Where the rod leaves a small air cylinder, this seal keeps up to 10 bar in and dust and coolant mist out, for 5 million double strokes of 10 mm. It sits in a groove 13 mm across and 3.5 mm wide; on the air side the hole is 8.6 mm, and on the outer side a 10.5 mm mouth runs 1.5 mm to the cap's end face. The polished rod is 7.96 mm with 0.05 mm of play in its bush, works from -10 to 60 °C, and 20,000 seals are needed a year.

One moulded NBR ring does both jobs, so the cap needs a single groove. Toward the air it is a U-cup 3.1 mm tall: pressure spreads its lips against the rod and the groove's floor. The free lips measure 7.4 and 13.6 mm, so they stay pressed at low pressure and follow the rod's play.

From its back a wiper lip reaches 1.3 mm through the mouth and ends 0.2 mm inside the cap's face. Its edge is also 7.4 mm, to stay on the rod when pressure rocks the ring. The price is an open back: only the groove's outer shoulder supports the ring.

The pressure lips end in flats, where the mould parts, away from the sealing edges.

CAD program (FreeCAD, mm):

```python
"""Rod seal."""

import FreeCAD as App
import Part
from FreeCAD import Vector

ROD_D = 8
MOUTH_D = 10.5
GLAND_D = 13
LIP_SQUEEZE, LIP_T, LIP_NOSE, SEAL_WEB, HEEL_GAP = 0.3, 0.9, 0.4, 1.2, 0.15
ROD_SEAL_H = 3.1
WIPER_L = 1.3


def half_section(*points):
    """The face to revolve about z, from (diameter, z) corners."""
    corners = [Vector(d / 2, 0, z) for d, z in points]
    return Part.Face(Part.makePolygon(corners + corners[:1]))


def lips(inner, outer, height):
    """Corners of a U-cup between two diameters, from its outer heel on z = 0 over both lips to its inner heel."""
    out_edge, in_edge, middle = outer + 2 * LIP_SQUEEZE, inner - 2 * LIP_SQUEEZE, (inner + outer) / 2
    return [(outer - 2 * HEEL_GAP, 0), (out_edge, height - LIP_NOSE), (out_edge - LIP_NOSE / 2, height),
            (out_edge - 2 * LIP_T, height), (middle + LIP_T / 2, SEAL_WEB), (middle - LIP_T / 2, SEAL_WEB),
            (in_edge + 2 * LIP_T, height), (in_edge + LIP_NOSE / 2, height), (in_edge, height - LIP_NOSE), (inner + 2 * HEEL_GAP, 0)]


edge = ROD_D - 2 * LIP_SQUEEZE  # the wiper stays on the rod while pressure rocks the seal in its groove
wiper = [(edge, -WIPER_L), (edge + 2 * LIP_T, -WIPER_L), (MOUTH_D - 2 * HEEL_GAP, 0)]

result = half_section(*lips(ROD_D, GLAND_D, ROD_SEAL_H), *wiper).revolve(Vector(0, 0, 0), Vector(0, 0, 1), 360)
Part.show(result)
```
